- Carries a grease pump and the axle of a felt greasing gear on a moving deck, and lets the gear be set 3 mm either way against its rack.
- Datum: the gear's axle, y toward the rack.
- The axle screws up into the plate with an M10 thread 11 mm long. A grease fitting stands above it.
- The deck has M8 threads at (±28, -54) for 25 mm long screws, 16 mm deep. The gear hangs through an opening from x = -32 to 32 and y = -42 to 35.
- The pump's foot is 76 x 112 mm and 8 mm thick, with M6 x 16 screws 94 mm apart. The pump is 345 mm high and weighs about 2 kg with grease.
- A drive plate stands at x = -130; screw heads on the deck begin at y = -90.
- Oily surroundings.
- 60 a year.

Pump and gear share one plate, so one pair of screws holds both.

Two slots, 9 mm wide with 6 mm between their end centres, run toward the rack over the M8 threads. They give the 3 mm each way. The pump sits beside the axle, centred at x = -90. Its foot then ends 2 mm from the drive plate and leaves 52 mm to the axis of the grease fitting, 48 mm of it free beside the 8 mm fitting.

The outline follows: 173 x 134 mm, which covers the pump's foot and the whole opening in the deck.

The plate is 12 mm thick. That holds the axle's 11 mm of M10 thread and the 8 mm that the pump's screws reach in, so neither needs a nut underneath. The M8 screws keep 13 mm in the deck.

S235 is laser-cut with its slots, then drilled and tapped. Zinc plating is thin enough for the threads, and the plate still slides and clamps evenly.

CAD program (build123d, mm):

```python
"""Pump plate."""

from build123d import *

CLEAR = {4: 4.5, 6: 6.6, 8: 9, 10: 11, 12: 13.5, 16: 17.5, 20: 22}
SLOT_PLAY = 6
PUMP_T, PUMP_X, PUMP_SLOTS = 12, -90, [(-28, -54), (28, -54)]  # about the felt gear's axle
PUMP_PLATE, PUMP_SCREWS = [(-128, -72, 8), (45, -72, 8), (45, 62, 8), (-128, 62, 8)], [(0, -47), (0, 47)]


def outline(corners, plane=Plane.XY):
    """A face through corners (x, y) or (x, y, radius)."""
    area = sum(a[0] * b[1] - a[1] * b[0] for a, b in zip(corners, corners[1:] + corners[:1]))
    with BuildSketch(plane) as face:
        Polygon(*[c[:2] for c in (corners if area > 0 else corners[::-1])], align=None)
        for x, y, radius in (c for c in corners if len(c) > 2):
            fillet(face.vertices().sort_by_distance((x, y, 0))[0], radius)
    return face.sketch


def flat_piece(corners, thickness, holes=()):
    """A plate on z = 0 with through holes: (diameter, places), ..."""
    with BuildPart() as plate:
        extrude(outline(corners), thickness)
        for d, places in holes:
            with Locations(*places):
                Hole(d / 2)
    return plate.part


def about(centre, places):
    return [(centre[0] + x, centre[1] + y) for x, y in places]


corners = PUMP_PLATE
thickness = PUMP_T
holes = [(10, [(0, 0)]), (6, about((PUMP_X, 0), PUMP_SCREWS))]
slots = PUMP_SLOTS
width = CLEAR[8]
play = SLOT_PLAY
angle = 90

with BuildPart() as plate:
    add(flat_piece(corners, thickness, holes))
    with BuildSketch():
        with Locations(*slots):
            SlotCenterToCenter(play, width, rotation=angle)
    extrude(amount=thickness, mode=Mode.SUBTRACT)

result = plate.part
```
